Along the top and the bottom edge of a plasma asher's door glass runs a rail that holds the pane in the door and lets it float toward the chamber; 300 are needed a year. The pane is 270 mm wide, 268 mm high and 12 mm thick, varies in height, and is bedded in silicone, with a flat strip across its outer face that the rail is joined to. From the pane's middle, 6 mm guides with 18 N springs and 12 mm stop washers stand 145 mm up or down, at the centre and 105 mm to each side, the gasket reaches 124 mm and the door's opening 160 mm; screw heads on the chamber stand 18.7 mm inward of the pane's outer face, toward which vacuum draws the pane by 2.4 mm.

A Z-section does both jobs: one flange rides on the guides and the other reaches round the pane. It is folded from 1.5 mm stainless 304 with two bends, as long as the pane.

The outer flange lies flush with the pane's outer face, so the flat strip bears on both. Its three 6.5 mm holes slide on the 6 mm guides, and the springs press round them. It ends 157 mm from the middle and so passes the door's opening.

The web stands 1.5 mm off the pane's nominal edge. Silicone fills that gap and takes up the variation in height. The web's far side, at 137 mm, clears the stop washers by 2 mm.

The inner lip overlaps the pane by 8.5 mm and would catch it if the bond failed. It stops 1.5 mm outside the gasket. The section is 15 mm deep, so under vacuum 18.7 - 15 - 2.4 = 1.3 mm remains to the screw heads.

The part in OpenSCAD (millimetres):

```openscad
// Glass rail, drawn as the upper one; the lower is the same piece turned half round.
// x and z run from the pane's middle, y from the cabinet's rear wall toward the door: the pane's outer face is at RAIL_Y.

$fn = 96;

SHEET = 1.2;  // the cabinet's sheet, not the rail's; both are bent at an inside radius of their thickness
BAY_D = 378;
FLANGE_Y = BAY_D - SHEET;  // the gasket's seat
GASKET_H = 11;
GLASS_W = 270;
GLASS_H = 268;
GLASS_T = 12;
GLASS_Y = FLANGE_Y + GASKET_H;
RAIL_Y = GLASS_Y + GLASS_T;  // between a rail and its backing strip
RAIL_EDGE = 157;
RAIL_LIP = 125.5;
RAIL_T = 1.5;
GLASS_BED = 1.5;  // silicone between each edge and its rail, which is set in a jig: it takes up the pane's 3 of tolerance
RAIL_STUD_X = [-105, 0, 105];
RAIL_STUD_Z = 145;
GUIDE_HOLE = 6.5;

edge = GLASS_H / 2 + GLASS_BED;
lip = GLASS_Y - RAIL_T;
eps = 0.01;

// Points of an arc about c, from angle a to angle b.
function arc(c, r, a, b, n = $fn / 4) =
    [for (i = [0:n]) c + r * [cos(a + (b - a) * i / n), sin(a + (b - a) * i / n)]];

// Section of bent sheet, drawn in y, z.
module section() {
    inside = RAIL_T;
    outside = inside + RAIL_T;
    upper = [RAIL_Y - outside, edge + outside];  // centres of the two bends
    lower = [lip + inside, edge - inside];

    polygon(concat(
        [[RAIL_Y, RAIL_EDGE]],
        arc(upper, outside, 0, -90),
        arc(lower, inside, 90, 180),
        [[lip, RAIL_LIP], [lip - RAIL_T, RAIL_LIP]],
        arc(lower, outside, 180, 90),
        arc(upper, inside, -90, 0),
        [[RAIL_Y - RAIL_T, RAIL_EDGE]]
    ));
}

module rail() {
    difference() {
        rotate([90, 0, 90])
            linear_extrude(GLASS_W, center = true)
                section();

        for (x = RAIL_STUD_X)
            translate([x, RAIL_Y - RAIL_T - eps, RAIL_STUD_Z])
                rotate([-90, 0, 0])
                    cylinder(d = GUIDE_HOLE, h = RAIL_T + 2 * eps);
    }
}

rail();
```
